- Closes the open end of a robot arm's lower housing. Behind it lie cable connectors and the screws that hold the arm to its joint.
- Datum: the end face of the housing's barrel.
- Barrel: 120 mm outside, with an internal M104 × 1 thread 9.5 mm deep.
- A technician must remove it with a strap wrench, and nothing may protrude that could catch a sleeve.
- Load: knocks only.
- Workshop air with drips.
- 300 a year.

The barrel already offers a fine thread, so the cap screws in whole and needs no screws of its own. It is a round piece, turned from 6061-T6.

A strap needs a band to grip. The cap therefore stands 11 mm proud at the barrel's full 120 mm, and almost 9 mm of that is plain cylinder below a 2 mm chamfer, which also takes the sharp rim away.

The spigot reaches 8.5 mm into the barrel, 1 mm short of the thread's end, so that the cap seats on the barrel's face and not on the thread's run-out. A relief 2 mm long behind the thread lets the tool run out and the face close fully.

Metal on metal does not keep drips from the connectors, and a dry thread can work loose on a moving arm. The cap therefore goes in with a little low-strength thread sealant all round, which a strap wrench can still break.

Inside, a 96 mm recess leaves a 3 mm end wall, which is ample for knocks and saves weight on a moving arm.

CAD program (CadQuery, mm):

```python
"""Arm root cap."""

import cadquery as cq

LEAD = 0.5  # lead-in chamfer
ARM_ROOT_D, ARM_ROOT_THREAD = 120, 104
CAP_PITCH = 1
CAP_DEPTH = 11
CAP_CHAMFER = 2
CAP_SPIGOT, CAP_WALL, CAP_RELIEF = 8.5, 3, 2

radius, crest = ARM_ROOT_D / 2, ARM_ROOT_THREAD / 2
relief, bore = crest - CAP_PITCH, crest - CAP_PITCH - CAP_WALL
cap_floor = CAP_DEPTH - CAP_WALL

cap_section = [
    (bore, -CAP_SPIGOT + LEAD),
    (bore + LEAD, -CAP_SPIGOT),
    (crest - 0.8, -CAP_SPIGOT),
    (crest, -CAP_SPIGOT + 0.8),
    (crest, -CAP_RELIEF),
    (relief, -CAP_RELIEF),
    (relief, 0),
    (radius - 0.3, 0),
    (radius, 0.3),
    (radius, CAP_DEPTH - CAP_CHAMFER),
    (radius - CAP_CHAMFER, CAP_DEPTH),
    (0, CAP_DEPTH),
    (0, cap_floor),
    (bore, cap_floor),
]

cover = cq.Workplane("XZ").polyline(cap_section).close().revolve(360, (0, 0), (0, 1))

result = cover
```
